Children poke this window: it covers the lamp eyes and a pair of infrared sensors in a toy robot's face. Dimensions from the face's centre, z outward.
- It sits in an oval recess, 70.4 × 49.4 at z 0 with 1° of draft, floor at z −2.8.
- The frame has four slots, 5.4 wide, at x ±15, top and bottom; each ends in an edge at z −11.8 to hook behind. No screws or glue may show.
- A lamp mask, 66.4 × 45.4, lies inside between z −2.8 and −1.6, with 4 mm bosses up to z 1.3 at (±14, −10) and (0, 10.5). Its hoods for the infrared pair are trimmed to the window's inside.
- Green light and infrared must pass; the parts behind should stay hidden when unlit.
- 70 N pushed on the middle, and an 850 mm drop of the whole toy.
- 50,000 a year.

Light must pass and a finger must not crack it, which points to smoked polycarbonate, injection moulded. The front is part of an ellipsoid that bulges 5 mm over a 70 × 49 mm oval. A curved shell carries a push to its edge better than a flat pane, so a 1.6 mm wall is chosen; 70 N remains to be tested. The skirt stands on the recess floor between the slots.

Four tabs, 1.15 mm thick, reach down the frame's slots and hook behind its edge with 0.2 mm play. Entering the recess they bend about 0.6 mm over 9.4 mm: 1.5 × 1.15 × 0.6 / 9.4² is a little over 1 % strain, which PC takes once without harm. Their barbs reach 0.75 mm beyond the 70 × 49 mm oval, which is 0.65 mm beyond the tabs' own leaning faces, and are ramped for entry. The tabs narrow to 3.9 mm at the tip, with edges leaning 3°, because the mould's halves shut on each other there.

CAD program (CadQuery, mm):

```python
"""Visor. In the face's coordinates."""

import math
import cadquery as cq

DRAFT = 0.7
SHUT_OFF = 3  # lean of the edges along which one half of a mould shuts on the other
VISOR_A, VISOR_B, VISOR_BULGE, VISOR_T = 35, 24.5, 5, 1.6
FACE_DRAFT = 1
LEDGE_FRONT = -2.8
CATCH_X = 15
CATCH_T = 1.15
CATCH_BARB = 0.75
CATCH_SEAT, CATCH_PLAY, CATCH_END = -11.8, 0.2, -14.2  # the tabs' barbs hook behind the edges of the frame's slots
CATCH_TIP_W = 3.9  # the tabs narrow toward their barbs


def tan(degrees):
    return math.tan(math.radians(degrees))


def oval(a, b, z0, z1, draft=0.0):
    """An elliptical prism of half axes a and b at z = 0, which widens with z by the draft."""
    return (
        cq.Workplane("XY", origin=(0, 0, z0))
        .ellipse(a + z0 * tan(draft), b + z0 * tan(draft))
        .workplane(offset=z1 - z0)
        .ellipse(a + z1 * tan(draft), b + z1 * tan(draft))
        .loft(ruled=True)
    )


def catch_zones(wide, draft=DRAFT):
    z0 = CATCH_END - 0.5
    return (
        cq.Workplane("XY", origin=(0, 0, z0))
        .pushPoints([(-CATCH_X, 0), (CATCH_X, 0)])
        .rect(wide, 60)
        .extrude(-z0, taper=-draft)
    )


def visor_dome(inset):
    """The ellipsoid that the visor's front is part of, smaller by inset."""
    b = (VISOR_B ** 2 + VISOR_BULGE ** 2) / (2 * VISOR_BULGE)
    return (
        cq.Workplane("XZ", origin=(0, 0, VISOR_BULGE - b))
        .ellipseArc(b * VISOR_A / VISOR_B - inset, b - inset, 180, 360, startAtCurrent=False)
        .close()
        .revolve(360, (0, 0), (1, 0))
    )


a, b = VISOR_A, VISOR_B
top = CATCH_SEAT - CATCH_PLAY
barbs = (
    cq.Workplane("XY", origin=(0, 0, CATCH_END))
    .ellipse(a, b)
    .workplane(offset=top - 0.4 - CATCH_END)
    .ellipse(a + CATCH_BARB, b + CATCH_BARB)
    .workplane(offset=0.4)
    .ellipse(a + CATCH_BARB, b + CATCH_BARB)
    .loft(ruled=True)
)
catches = (
    oval(a, b, CATCH_SEAT - 0.5, LEDGE_FRONT + 0.5, -FACE_DRAFT / 2)
    .union(barbs)
    .cut(oval(a - CATCH_T, b - CATCH_T, CATCH_END - 1, 0, -DRAFT))
    .intersect(catch_zones(CATCH_TIP_W, SHUT_OFF))
)

hollow = oval(a - VISOR_T, b - VISOR_T, LEDGE_FRONT - 1, 8, -FACE_DRAFT).intersect(visor_dome(VISOR_T))
visor = (
    oval(a, b, LEDGE_FRONT, 9, -FACE_DRAFT / 2)
    .intersect(visor_dome(0))
    .cut(hollow)
    .union(catches)
)

result = visor
```
